Two of these hang a sheet-steel cable panel of about 1 kg on a 25 mm round bar at the back of a TV stand, so that it lifts off by hand but doesn't rattle. The panel's rear face lies in the vertical plane that touches the front of the bar, and its top edge is 18 mm below the bar's axis. Sideways there is 22 mm of room, between a folded lip on the panel and the stand's post. Production is 40,000 a year.

A strap bent over the bar can be lifted off, but a plain hook would be loose. I therefore make the arch slightly too small for the bar, 11.5 mm inside radius against 12.5 mm, and splay the free leg by 20°. The bar wedges between the two legs about 5 mm below the top of the arch, and the panel's own weight keeps it there.

The other leg runs straight down the front of the bar, then steps in by its own thickness below the bar's axis. Its outer face thus lies in the panel's plane, with about 14 mm of overlap for spot-welding.

The strap is DC01, 15 × 1.5 mm, which fits the 22 mm of room and bends easily. It is blanked and formed on a multi-slide press. The leg ends have 3 mm corners.

The model, in OpenSCAD:

```openscad
// Hanger. Its origin is the middle of the arch.

$fn = 96;

HANGER_W = 15;
HANGER_T = 1.5;
HANGER_R = 11.5;
HANGER_SPLAY = 20;
HANGER_TIP_R = 3;
// legs, from the arch: BACK is the panel's, down the front of the bar; FRONT is the free one, behind the bar
HANGER_BACK = 38;
HANGER_FRONT = 28;
// the panel's leg steps in under the bar, so that the panel lies flat on the posts
JOGGLE_Z = -12;
JOGGLE = 15;
JOGGLE_R = 3;

eps = 0.01;

outer = HANGER_R + HANGER_T;
front_y = HANGER_FRONT * sin(HANGER_SPLAY);
front_z = HANGER_FRONT * cos(HANGER_SPLAY);
joggle_end = JOGGLE_Z - HANGER_T / tan(JOGGLE);

// The joggle's bends: each has one centre for both faces of the leg.
bend = (JOGGLE_R + HANGER_T / 2) * tan(JOGGLE / 2);
upper_bend = [HANGER_R - JOGGLE_R, JOGGLE_Z + bend];
lower_bend = [HANGER_R + JOGGLE_R, joggle_end - bend];

function arc(centre, r, from, to) =
    let (n = ceil($fn * abs(to - from) / 360))
    [for (i = [0:n])
        let (a = from + (to - from) * i / n)
        centre + r * [cos(a), sin(a)]];

module profile() {
    polygon(concat(
        arc([0, 0], outer, 0, 180 - HANGER_SPLAY),
        [
            [-outer * cos(HANGER_SPLAY) - front_y, outer * sin(HANGER_SPLAY) - front_z],
            [-HANGER_R * cos(HANGER_SPLAY) - front_y, HANGER_R * sin(HANGER_SPLAY) - front_z]
        ],
        arc([0, 0], HANGER_R, 180 - HANGER_SPLAY, 0),
        arc(upper_bend, JOGGLE_R, 0, -JOGGLE),
        arc(lower_bend, JOGGLE_R + HANGER_T, 180 - JOGGLE, 180),
        [
            [HANGER_R - HANGER_T, -HANGER_BACK],
            [HANGER_R, -HANGER_BACK]
        ],
        arc(lower_bend, JOGGLE_R, 180, 180 - JOGGLE),
        arc(upper_bend, JOGGLE_R + HANGER_T, -JOGGLE, 0)
    ));
}

// Rounds the two corners of a leg that stands on z = 0, with its thickness from y = 0 up.
module tip_corners() {
    for (side = [0, 1])
        mirror([side, 0, 0])
            translate([HANGER_W / 2 - HANGER_TIP_R, HANGER_T + eps, 0])
                rotate([90, 0, 0])
                    linear_extrude(HANGER_T + 2 * eps)
                        difference() {
                            translate([0, -eps])
                                square(HANGER_TIP_R + eps);
                            translate([0, HANGER_TIP_R])
                                circle(HANGER_TIP_R);
                        }
}

difference() {
    rotate([90, 0, 90])
        linear_extrude(HANGER_W, center = true)
            profile();

    translate([0, HANGER_R - HANGER_T, -HANGER_BACK])
        tip_corners();

    rotate([-HANGER_SPLAY, 0, 0])
        translate([0, -outer, -HANGER_FRONT])
            tip_corners();
}
```
